- One sheet of a servo motor's stator pack, which is 42.8 mm high. It carries the field for 12 single-tooth coils facing an 8-pole rotor at 4,500 rpm, so the field alternates at 300 Hz.
- Outside: an aluminium frame with a 77.00 mm bore, shrunk on hot. It runs at up to 107 °C and must still centre the pack.
- Torque: 6 N m peak. Two 2 mm dowels in the frame, on radius 37.4 mm and 120° apart, are there to take it.
- Inside: a rotor of 43.0 mm diameter, which needs a running gap of 0.5 mm.
- Winding: 52 turns of 0.67 mm wire on each tooth, laid by a 2 mm needle that travels through the slot. Paper 0.2 mm thick lines the slots.
- About 1.4 million sheets a year, for 12,000 motors.

At 300 Hz eddy losses matter. They rise with the square of thickness, so 0.5 mm sheet would double them against 0.35 mm. M270-35A strip, already coated with bonding varnish, goes through a progressive die; 1.4 million sheets a year pay for it.

The outside is 77.09 mm. At 107 °C the aluminium outgrows the steel by about 0.06 mm, so some 0.03 mm of grip is left to centre the pack. The torque is left to two notches, 2.1 mm wide, that fit the dowels. They lie behind teeth.

The bore is 44 mm for the 0.5 mm gap. Slot mouths are 2.7 mm: less two papers, 2.3 mm is left for the 2 mm needle. Teeth are 5.4 mm wide. The yoke takes half a tooth's flux each way, so it needs 2.7 mm; it has 3.9 mm at its thinnest, behind the middle of a slot, and about 3.5 mm between a notch and the nearest slot.

CAD program (CadQuery, mm):

```python
"""Stator lamination. Two notches clock the sheets in the bonding jig, and the pack on the frame's dowels, which take its torque."""

from math import cos, radians, sin, tan
import cadquery as cq

STATOR_D, STATOR_BORE, SHRINK = 77, 44, 0.09  # 0.035 of the shrink fit is left with the frame at 100 C
SHEET = 0.35
SLOTS, TOOTH_W, TOOTH_TIP, YOKE, SLOT_MOUTH, LANE = 12, 5.4, 23.7, 33.7, 2.7, 2.3  # the 2 mm winding needle runs in the lane
SLOT_ANGLE = 360 / SLOTS
FIRST_TOOTH = 90 + SLOT_ANGLE / 2
STACK_DOWEL_R = 37.4
STACK_DOWEL_TEETH = (3, 11)
STACK_NOTCH_W = 2.1


def slope(angle):
    return tan(radians(angle))


def turned(point, angle):
    x, y = point
    c, s = cos(radians(angle)), sin(radians(angle))
    return (x * c - y * s, x * s + y * c)


TOOTH_ANGLES = [FIRST_TOOTH + SLOT_ANGLE * k for k in range(SLOTS)]
STACK_DOWEL_ANGLES = [TOOTH_ANGLES[k] for k in STACK_DOWEL_TEETH]


def slot_outline():
    """One slot, lying along +x between two teeth; its mouth runs into the bore."""
    half = SLOT_ANGLE / 2
    side = [turned((x, TOOTH_W / 2), -half) for x in (TOOTH_TIP, YOKE)]
    lip, bottom = (x / cos(radians(half)) - width / 2 * slope(half) for x, width in ((TOOTH_TIP, SLOT_MOUTH), (YOKE, LANE)))
    lower = [(STATOR_BORE / 2 - 1, -SLOT_MOUTH / 2), (lip, -SLOT_MOUTH / 2), *side, (bottom, -LANE / 2)]
    return [*lower, *[(x, -y) for x, y in reversed(lower)]]


lamination = cq.Workplane("XY").circle((STATOR_D + SHRINK) / 2).circle(STATOR_BORE / 2).extrude(SHEET)

slot = cq.Workplane("XY").polyline(slot_outline()).close().extrude(SHEET)
for angle in TOOTH_ANGLES:
    lamination = lamination.cut(slot.rotate((0, 0, 0), (0, 0, 1), angle + SLOT_ANGLE / 2))

notch = cq.Workplane("XY").center(STACK_DOWEL_R + 1, 0).slot2D(2 + STACK_NOTCH_W, STACK_NOTCH_W).extrude(SHEET)
for angle in STACK_DOWEL_ANGLES:
    lamination = lamination.cut(notch.rotate((0, 0, 0), (0, 0, 1), angle))

result = lamination
```
